- Threaded filler for a sprayer drone's 12 L tank. It is joined to the tank for good, and must not leak when liquid slops against it.
- Datum: the tank's flat top, z up.
- The tank is polyethylene (HDPE) with a 3 mm wall and a routed 72 mm mouth.
- The screw cap has an M80 x 3 thread. Its foam gasket, 66 mm inside and 80 mm outside, seals on the neck's lip at z = 25. The cap's skirt comes down to z = 9.
- A basket strainer hangs in the neck and lifts out by hand: body 63 mm across, rim 67.4 mm across and 1.6 mm thick. The rim must not hold the gasket off the lip.
- Pressure 0.05 bar. Farm chemicals.
- 300 a year.

A permanent, leak-tight joint to HDPE is best made by welding, and that settles the material: the neck is HDPE too, and round, so it can be spin-welded. At 300 a year a threaded mould isn't worth its cost, so I turn it from thick tube.

A flange 88 mm across and 3 mm thick gives the weld its face round the mouth. A 71.5 mm spigot below it centres the neck in the 72 mm hole while it spins.

The M80 x 3 thread runs from z = 8 to the lip, with a 2 mm lead-in on top and a 5 mm relief above the flange for the tool to run out. The bore is 64 mm, which leaves 6 mm of wall at the relief. A recess 68 mm across and 2 mm deep sinks the strainer's rim below the lip, so the gasket seals on a clean ring 4 mm wide.

The part in FreeCAD (millimetres):

```python
"""Filler neck."""

import FreeCAD as App
import Part
from FreeCAD import Vector

EDGE = 0.5
TANK_WALL = 3
NECK_D = 80
NECK_H = 25
NECK_RELIEF = 5
NECK_FLANGE, NECK_BORE, MOUTH_D = (88, 3), 64, 72
STRAINER_SEAT = (68, 2)


def turned(profile):
    """The solid of a closed profile of (diameter, place along the axis)."""
    points = [Vector(d / 2, 0, s) for d, s in profile]
    face = Part.Face(Part.makePolygon(points + points[:1]))
    return face.revolve(Vector(0, 0, 0), Vector(0, 0, 1), 360)


def neck_outside():
    """(diameter, z) from the lip down to the flange's rim."""
    (d, t), core = NECK_FLANGE, NECK_D - 4
    return [(core, NECK_H), (NECK_D, NECK_H - 2), (NECK_D, t + NECK_RELIEF), (core, t + NECK_RELIEF), (core, t), (d, t), (d, 0)]


def neck_spigot():
    return [(MOUTH_D - 1.5, -TANK_WALL), (MOUTH_D - 0.5, EDGE - TANK_WALL), (MOUTH_D - 0.5, 0), (NECK_FLANGE[0], 0)]


def neck_seat():
    d, deep = STRAINER_SEAT
    return [(d, NECK_H), (d, NECK_H - deep), (NECK_BORE, NECK_H - deep)]


neck = turned([*neck_seat()[::-1], *neck_outside(), *neck_spigot()[-2::-1], (NECK_BORE, -TANK_WALL)])

result = neck
Part.show(result)
```
